- This piece carries the four fingers of a soft hand and folds 0 to 90° on the palm. It must spring straight when the tendons slacken.
- Datum: middle of the palm's fold line; x across, y backward, z toward the fingers.
- Palm: about 86 mm wide at the fold, from y = -6 (gripping face) to y = 11.
- Finger fold lines, all at y = 0: x = ±14.0, z = 30.0, fanned 5° outward; x = ±37.1, z = 17.7, fanned 15°. Each finger is a 20 mm round with its flat face at y = -6, and folds 0 to 90°.
- Tendon tubes along each finger's line: 6 mm at y = -1.5, 4 mm at y = 6.
- The 6 mm tubes carry the tendons' 60 N themselves. Each fingertip may carry 2 N, up to 97 mm from the palm's fold.
- Touches people and objects; dry indoor use.
- Ten a year.

Five folds that return by themselves suggest one elastic piece, so I cast the bar in Shore 20A silicone. It is poured second and cures onto the palm and the four finger links, which leaves no pins to fit.

Each fold is half of a 90° notch: a 45° flank, 6 mm deep, so that two flanks meet at 90°. The 11 mm behind it is the hinge. At the palm, a tongue of the bar laps under a 0.6 mm skin. At the fingers the bar has the skin and the links have the tongues. That gives each bond more area than a butt joint.

The top edge steps down toward the outer fingers, as their fold lines require. The channels are 5.6 and 3.6 mm, 0.4 mm tighter than their tubes, so the silicone grips them. All are straight, because pulled rods leave them. A spare channel runs up the middle.

The model, in CadQuery:

```python
"""Knuckle bar. The palm above its crease, with the stubs of the four fingers. The brief's datum, the middle of the palm's fold line, is at (0, -1, 123) here; the axes point the same way."""

from math import radians, sqrt, tan
import cadquery as cq

DIGIT_D, FLAT_Y = 20, -7
DIGIT_L, FIRST_NOTCH, DIGIT_SUNK = 80, 8, 1.5  # from the root; so far it runs on into the palm
NOTCH_DEPTH, NOTCH_RANGE = 6, 90
PIVOT_Y = FLAT_Y + NOTCH_DEPTH  # a notch folds about its root
LAP_SKIN, LAP_FROM, LAP_TO = 0.6, 10, 58  # two links lap under the skin, between these angles about the root
FLEXOR_Y, STIFFENER_Y = -2.5, 5
FLEXOR_LINER_D = 6
LINER_D = 4
LINER_GRIP = 0.4
FLEXOR_CHANNEL_D, CHANNEL_D = (d - LINER_GRIP for d in (FLEXOR_LINER_D, LINER_D))
WRIST_W = 65
PALM_LEAN = 10
CREASE_Z = 61
PALM_H = CREASE_Z + 2.5  # above this the outer fingers form the palm's edges
PALM_T = DIGIT_D / 2 - FLAT_Y
FINGERS = {"little": (-16, 71, -15), "ring": (-6, 83, -5), "middle": (6, 83, 5), "index": (16, 71, 15)}
FAN_FOCUS = 62  # the fingers' lines meet so far below the wrist


def finger_line(finger, along=0.0):
    """A place on a finger's line in the straight hand, from its root."""
    x, root, fan = FINGERS[finger]
    return cq.Location((x + root * tan(radians(fan)), 0, root), (0, fan, 0)) * cq.Location((0, 0, along))


def fold(bend):
    """A link that has turned so far about the root of its notch."""
    return cq.Location((0, PIVOT_Y, 0), (bend, 0, 0)) * cq.Location((0, -PIVOT_Y, 0))


FIRST_NOTCHES = {finger: finger_line(finger, FIRST_NOTCH) for finger in FINGERS}
ON_CREASE = cq.Location((0, 0, CREASE_Z))


def digit_section(plane, width=DIGIT_D, skin=0, flat=FLAT_Y):
    """A digit's section; with a width, the palm's, which has the same edges. It can lie under the skin."""
    r = DIGIT_D / 2 - skin
    mid = (width - DIGIT_D) / 2
    foot = mid + sqrt(r**2 - flat**2)
    section = plane.moveTo(-foot, flat).lineTo(foot, flat)
    if mid > 0:
        section = section.threePointArc((mid + r, 0), (mid, r)).lineTo(-mid, r).threePointArc((-mid - r, 0), (-foot, flat))
    else:
        section = section.threePointArc((0, r), (-foot, flat))
    return section.close()


def palm_width(z):
    return WRIST_W + 2 * z * tan(radians(PALM_LEAN))


def notch_vee(reach):
    """The vee of a notch, so far to either side."""
    lip = DIGIT_D / 2 * tan(radians(NOTCH_RANGE / 2))
    return (
        cq.Workplane("YZ")
        .polyline([(PIVOT_Y, 0), (PIVOT_Y - DIGIT_D / 2, lip), (PIVOT_Y - DIGIT_D / 2, -lip)])
        .close()
        .extrude(reach, both=True)
    )


def digit_stub(sunk):
    """The foot of a straight digit, from so far below its root; z = 0 is its first notch."""
    foot = FIRST_NOTCH + sunk
    return (
        digit_section(cq.Workplane("XY", origin=(0, 0, -foot)))
        .extrude(foot + DIGIT_D / 2)
        .cut(notch_vee(DIGIT_D))
    )


def digit_cores():
    """A digit's two channels."""
    flexor = cq.Workplane("XY", origin=(0, FLEXOR_Y, 0)).circle(FLEXOR_CHANNEL_D / 2).extrude(DIGIT_L, both=True)
    rear = cq.Workplane("XY", origin=(0, STIFFENER_Y, 0)).circle(CHANNEL_D / 2).extrude(DIGIT_L, both=True)
    return flexor, rear


def hand_blank():
    """The palm with the stubs of its four straight fingers."""
    steps = [
        (finger_line(finger) * cq.Location((side * (DIGIT_D + 1) / 2, 0, 0))).toTuple()[0]
        for finger in FINGERS
        for side in (-1, 1)
    ]
    # The little and the index finger run on down to the palm, and form its round edges
    left, right = (
        [finger_line(finger, along).toTuple()[0] for along in (-DIGIT_D, 0)] for finger in ("little", "index")
    )
    outline = [(p[0], p[2]) for p in (*left, *steps[1:-1], *right[::-1])]
    hand = cq.Workplane("XZ", origin=(0, FLAT_Y, 0)).polyline(outline).close().extrude(-PALM_T)
    for finger, notch in FIRST_NOTCHES.items():
        stub = digit_stub(DIGIT_D if finger in ("little", "index") else DIGIT_SUNK)
        hand = hand.union(cq.Workplane(obj=stub.val().moved(notch)))
    hand = hand.intersect(
        cq.Workplane("XY", origin=(0, 0, PALM_H)).box(2 * WRIST_W, 2 * WRIST_W, WRIST_W, centered=(True, True, False))
    )
    palm = cq.Solid.makeLoft(
        [digit_section(cq.Workplane("XY", origin=(0, 0, z)), palm_width(z)).val() for z in (0, PALM_H)]
    )
    return hand.union(cq.Workplane(obj=palm)).cut(notch_vee(WRIST_W).translate((0, 0, CREASE_Z)))


def hand_casting():
    """Two channels a finger, and a spare one up the middle of the palm."""
    hand = hand_blank()
    for notch in FIRST_NOTCHES.values():
        for core in digit_cores():
            hand = hand.cut(cq.Workplane(obj=core.val().moved(notch)))
    return hand.cut(cq.Workplane("XY", origin=(0, FLEXOR_Y, 0)).circle(CHANNEL_D / 2).extrude(2 * DIGIT_L))


def beyond_notch(kind="knuckle"):
    """All of a body that lies beyond a notch, with the tongue that laps back under the skin of the link before it."""
    width = palm_width(CREASE_Z - NOTCH_DEPTH) if kind == "crease" else DIGIT_D
    tongue = digit_section(cq.Workplane(cq.Plane(fold(LAP_FROM))), width, LAP_SKIN, PIVOT_Y).revolve(
        LAP_FROM + LAP_TO, (0, PIVOT_Y, 0), (-1, PIVOT_Y, 0)
    )
    rim = PIVOT_Y + DIGIT_D, DIGIT_D * tan(radians(LAP_FROM))
    beyond = (
        cq.Workplane("YZ")
        .polyline([(-DIGIT_D, 0), (PIVOT_Y, 0), rim, (rim[0], 2 * DIGIT_L), (-DIGIT_D, 2 * DIGIT_L)])
        .close()
        .extrude(width if kind == "crease" else DIGIT_D / 2 + 0.2, both=True)
    )
    return beyond.union(tongue)


bar = hand_casting().intersect(cq.Workplane(obj=beyond_notch("crease").val().moved(ON_CREASE)))
for notch in FIRST_NOTCHES.values():
    bar = bar.cut(cq.Workplane(obj=beyond_notch().val().moved(notch)))

result = bar.translate((0, 0, FAN_FOCUS))
```
